Two of these, one on each side, form the swinging tail arm of a mechanical fish. They join a front hub to a rear knuckle and hold a plastic body plate between them.

Datum is the hub's pin axis at the spine's centreline; x runs forward, z up. All neighbours between the bars are 3 mm thick and take M2 screws:

- hub tongue, flat from x = −5.3, behind the hub's 9 mm barrel, back to x = −22, screws at (−11, 0) and (−18, 0)
- knuckle tongue, flat from x = −59 to −73, where it swells into an 8.5 mm barrel round the pin at x = −78, centred on z = −10, screws at (−62.5, −10) and (−69, −10)
- body plate, screws at (−27, 0) and (−54.5, −10).

A leaf spring 11 mm high, z = −5 to 6, lies against the outside from x = −14 to −31 and shares the screws at −18 and −27.

The worst load is a 20 N sideways push, 130 mm behind the datum. It is under fresh water and on view. Twelve a year.

Bolted 3 mm apart, two thin bars work as the flanges of a beam, so each can be light. With 1 mm sheet their middles are 4 mm apart. The slimmest stretch starts at x = −40, where the bar is 7 mm high. The push gives 20 × 90/4 = 450 N there in each bar, or 450/7 = 64 MPa. Brass C260 has ample margin, provided that the plate and screws keep the bars together.

The front part runs from z = −5 to 6 and so backs the leaf spring over its full height. Behind it the lower edge rises to −1. The rear then drops to −14, because the knuckle sits 10 mm lower than the hub, and this deeper end carries its two screws and the body plate's rear one.

All six holes are 2.2 mm for M2. The bar is flat and has no handed features, so one laser-cut outline serves both sides. Tumbling takes off the edges that hands would meet.

CAD program (CadQuery, mm):

```python
"""Arm bar, drawn lying flat from the hub's pin axis: x runs forward, y is the arm's z (up), and z is the bar's thickness."""

import cadquery as cq

CLEAR = {2: 2.2, 3: 3.2}
BAR_T = 1
ROOT_Z = -10
BAR_OUTLINE = [(-7.5, -5, 1), (-7.5, 6, 1), (-66.5, 6, 1), (-66.5, -0.5, 1), (-72.5, -0.5, 1), (-72.5, -14, 2), (-51, -14, 3), (-51, -1, 2), (-40, -1, 10), (-32, -5, 4)]
BAR_SCREWS = [(-11, 0), (-62.5, ROOT_Z), (-69, ROOT_Z)]
LEAF_SCREWS = [(-18, 0), (-27, 0)]
BODY_SCREW = (-54.5, ROOT_Z)


def plate(corners, t):
    """A polygon plate whose corners (x, y, radius) are rounded."""
    body = cq.Workplane("XY").polyline([(x, y) for x, y, _ in corners]).close().extrude(t)
    for x, y, radius in corners:
        body = body.edges("|Z").edges(cq.selectors.NearestToPointSelector((x, y, t / 2))).fillet(radius)
    return body


screws = [*BAR_SCREWS, *LEAF_SCREWS, BODY_SCREW]

result = (
    plate(BAR_OUTLINE, BAR_T)
    .faces(">Z")
    .workplane(origin=(0, 0, BAR_T))
    .pushPoints(screws)
    .hole(CLEAR[2])
)
```
